Current enters a power module at its DC plus terminal, 1200 A, and is shared by four circuits. Origin: middle of the base's underside; mm.

- Circuits centred at y = ±20.25 and ±60.75. On each, copper at z = 4.18 is free from x = 0.5 to 20.3, 11 to 19 behind the centre. Joints carry 300 A and are made from above, with the bars already stacked.
- The minus plate lies above: right edge x = 9.7, main left edge -4.6. Insulation between them starts at z = 11.38 and spans x = -4.6 to 10.7; it must stand out 1 mm at the left.
- A wall fills x = 10.6 to 12, y = 12 to 64, above z = 14.5.
- Leave the cover at x = 13.3, above z = 25.2.
- M8 screw at 0 / 37.5, face z = 36.8; the nut enters from above after the cover.
- Pull 100 N upward; heat must not strain the joints.
- 50,000 a year.

The joints must be reached from above, yet the stacked plates cover most of the landing. So each leg turns down at the plate's left edge in a round loop, and its foot runs back beneath to x = 19.8. Its last 5.5 mm lie open, beyond the plate's edge at 14.3. The loop also flexes when the bar warms.

Each foot is 7 mm wide; a 4 mm weld gives 28 mm² for 300 A. Ahead of the neck the plate is at least 10.7 mm wide: with 2 mm copper, 21.4 mm² for the 600 A of the two front circuits. Between the second and third legs it widens to x = -3.1, still 1.5 mm inside the insulation.

The neck is 28.5 mm wide at its root and narrows to an 18 mm tab with an 8.8 mm hole. The tab stands upright until the nut is in, then folds over it. A progressive die makes the bar; nickel plating follows.

The part in OpenSCAD (millimetres):

```openscad
// Plus bar.

$fn = 96;
eps = 0.01;

BASE_T = 3;
CASE_W = 89;
CASE_L = 172;
RIDGE_WALL = 1.5;
CUT_Z = 26.7;
SLEEVE_Z = CUT_Z - RIDGE_WALL;
BAR_T = 2;
BAR_R = 1.6;
TAB_Z = 36.8;
TAB_TIP = 10;
TAB_MARGIN = 9;
TAB_HOLE = 8.8;
CORNER_R = 0.8;
BEND_R = BAR_R + BAR_T / 2;
PLUS_X = 13.3;
PLUS_YS = [37.5];
SUBSTRATE_PITCH = 40.5;
SUBSTRATES = 4;
SUBSTRATE_YS = [for (n = [0 : SUBSTRATES - 1]) SUBSTRATE_PITCH * (n - (SUBSTRATES - 1) / 2)];
SOLDER_T = 0.2;
COPPER_T = 0.3;
CERAMIC_T = 0.38;
BACK_Z = BASE_T + SOLDER_T;
CERAMIC_Z = BACK_Z + COPPER_T;
TRACK_Z = CERAMIC_Z + CERAMIC_T;
CHIP_Z = TRACK_Z + COPPER_T;
GAP = 1;
PLUS_FOOT_W = 7;
FOOT_Y = 18.6;
PLUS_LEGS = [for (y = SUBSTRATE_YS) [y + FOOT_Y - PLUS_FOOT_W, y + FOOT_Y]];
FOOT_Z = CHIP_Z + BAR_T / 2;
SPACER_LAP = 1.5;
PLUS_Z = FOOT_Z + 2 * BEND_R;  // middle plane of the plate
LOOP_X = 0;  // a plus leg is a relief loop, whose foot runs back under the plates
PLUS_TOE_X = 19.8;
PLATE_X = -4.6;
NARROW_X = 3.6;
FLARE = 6;
PLUS_ROOT = [18, 46.5];
ROOT_Z = 17;
SLIT = 1.8;

// From a margin before the first place to a margin past the last.
near = PLUS_YS[0] - TAB_MARGIN;
far = PLUS_YS[len(PLUS_YS) - 1] + TAB_MARGIN;

function unit(v) = v / norm(v);

function arc(centre, r, start, sweep) =
    let (steps = ceil($fn * abs(sweep) / 360))
    [for (k = [0 : steps]) let (a = start + sweep * k / steps) centre + r * [cos(a), sin(a)]];

// Arc that rounds the corner p between its neighbours a and b.
function corner_arc(a, p, b, r) =
    let (
        u = unit(a - p),
        v = unit(b - p),
        half = acos(u * v) / 2,
        centre = p + unit(u + v) * r / sin(half),
        from = p + u * r / tan(half) - centre
    )
    arc(centre, r, atan2(from.y, from.x), sign(cross(v, u)) * (180 - 2 * half));

// Outline through corners of [x, y, radius].
function rounded(corners) =
    let (n = len(corners), points = [for (c = corners) [c[0], c[1]]])
    [for (i = [0 : n - 1])
        each corners[i][2] == 0
            ? [points[i]]
            : corner_arc(points[(i + n - 1) % n], points[i], points[(i + 1) % n], corners[i][2])];

// Corners of a plate's left edge, from the back, with a stub up to a leg's bend.
function stub(leg, edge, bend) =
    [[edge, leg[1], CORNER_R], [bend, leg[1], 0], [bend, leg[0], 0], [edge, leg[0], CORNER_R]];

// The plate from above, with a wing at the left between the second and third legs.
module plus_plan() {
    front = PLUS_ROOT[0];
    back = PLUS_ROOT[1];
    root = PLUS_X - BEND_R;
    right = PLUS_X + BAR_T / 2;
    bend = LOOP_X + BEND_R;
    wing_x = PLATE_X + SPACER_LAP;
    start = PLUS_LEGS[1][1] + SLIT;
    end = PLUS_LEGS[2][0] - SLIT;
    r = CORNER_R;
    polygon(rounded([
        [right, PLUS_LEGS[0][0], r],
        [right, front - FLARE, r],
        [root - GAP, front - SLIT, r],
        [root - GAP, front, r],
        [root, front, 0],
        [root, back, 0],
        [root - GAP, back, r],
        [root - GAP, back + SLIT, r],
        [right, back + FLARE, r],
        [right, PLUS_LEGS[3][1], r],
        [bend, PLUS_LEGS[3][1], 0],
        [bend, PLUS_LEGS[3][0], 0],
        [NARROW_X, PLUS_LEGS[3][0], r],
        each stub(PLUS_LEGS[2], NARROW_X, bend),
        [NARROW_X, end, r],
        [wing_x, end - FLARE, r],
        [wing_x, start + FLARE, r],
        [NARROW_X, start, r],
        each stub(PLUS_LEGS[1], NARROW_X, bend),
        [NARROW_X, PLUS_LEGS[0][1], r],
        [bend, PLUS_LEGS[0][1], 0],
        [bend, PLUS_LEGS[0][0], 0]
    ]));
}

// Relief loop with its foot, centred on y = 0.
module loop() {
    turn = [LOOP_X + BEND_R, FOOT_Z + BEND_R];
    rotate([90, 0, 0])
        linear_extrude(PLUS_FOOT_W, center = true)
            polygon(concat(
                arc(turn, BAR_R + BAR_T, 90, 180),
                [[PLUS_TOE_X, FOOT_Z - BAR_T / 2], [PLUS_TOE_X, FOOT_Z + BAR_T / 2]],
                arc(turn, BAR_R, 270, -180),
                [[turn.x + eps, PLUS_Z - BAR_T / 2], [turn.x + eps, PLUS_Z + BAR_T / 2]]
            ));
}

// The neck's bent strip from the front, as (x, z), with its tab folded.
module neck_strip() {
    start = PLUS_X - BEND_R - GAP;
    inner = PLUS_X - BAR_T / 2;
    outer = PLUS_X + BAR_T / 2;
    polygon(rounded([
        [start, PLUS_Z - BAR_T / 2, 0],
        [outer, PLUS_Z - BAR_T / 2, BAR_R + BAR_T],
        [outer, TAB_Z, BAR_R + BAR_T],
        [-TAB_TIP, TAB_Z, 0],
        [-TAB_TIP, TAB_Z - BAR_T, 0],
        [inner, TAB_Z - BAR_T, BAR_R],
        [inner, PLUS_Z + BAR_T / 2, BAR_R],
        [start, PLUS_Z + BAR_T / 2, 0]
    ]));
}

// The neck from the side, as (y, z): it flares toward its root.
module neck_outline() {
    polygon(rounded([
        [PLUS_ROOT[1], CHIP_Z, 0],
        [far, TAB_Z + GAP, 0],
        [near, TAB_Z + GAP, 0],
        [near, SLEEVE_Z, CORNER_R],
        [PLUS_ROOT[0], ROOT_Z, CORNER_R],
        [PLUS_ROOT[0], CHIP_Z, 0]
    ]));
}

// What rounding takes off a corner at the origin.
module corner_cut() {
    difference() {
        translate([-eps, -eps]) square(CORNER_R + eps);
        translate([CORNER_R, CORNER_R]) circle(CORNER_R);
    }
}

// The upright part of the bar, from its lower bend to its tab.
module neck() {
    difference() {
        intersection() {
            rotate([90, 0, 0]) linear_extrude(CASE_L, center = true) neck_strip();
            rotate([90, 0, 90]) linear_extrude(CASE_W, center = true) neck_outline();
        }
        translate([-TAB_TIP, 0, TAB_Z - BAR_T / 2])
            linear_extrude(2 * BAR_T, center = true) {
                translate([0, near]) corner_cut();
                translate([0, far]) mirror([0, 1]) corner_cut();
            }
        for (y = PLUS_YS)
            translate([0, y, TAB_Z - BAR_T / 2])
                cylinder(d = TAB_HOLE, h = 2 * BAR_T, center = true);
    }
}

union() {
    translate([0, 0, PLUS_Z - BAR_T / 2]) linear_extrude(BAR_T) plus_plan();
    for (leg = PLUS_LEGS)
        translate([0, (leg[0] + leg[1]) / 2, 0]) loop();
    neck();
}
```
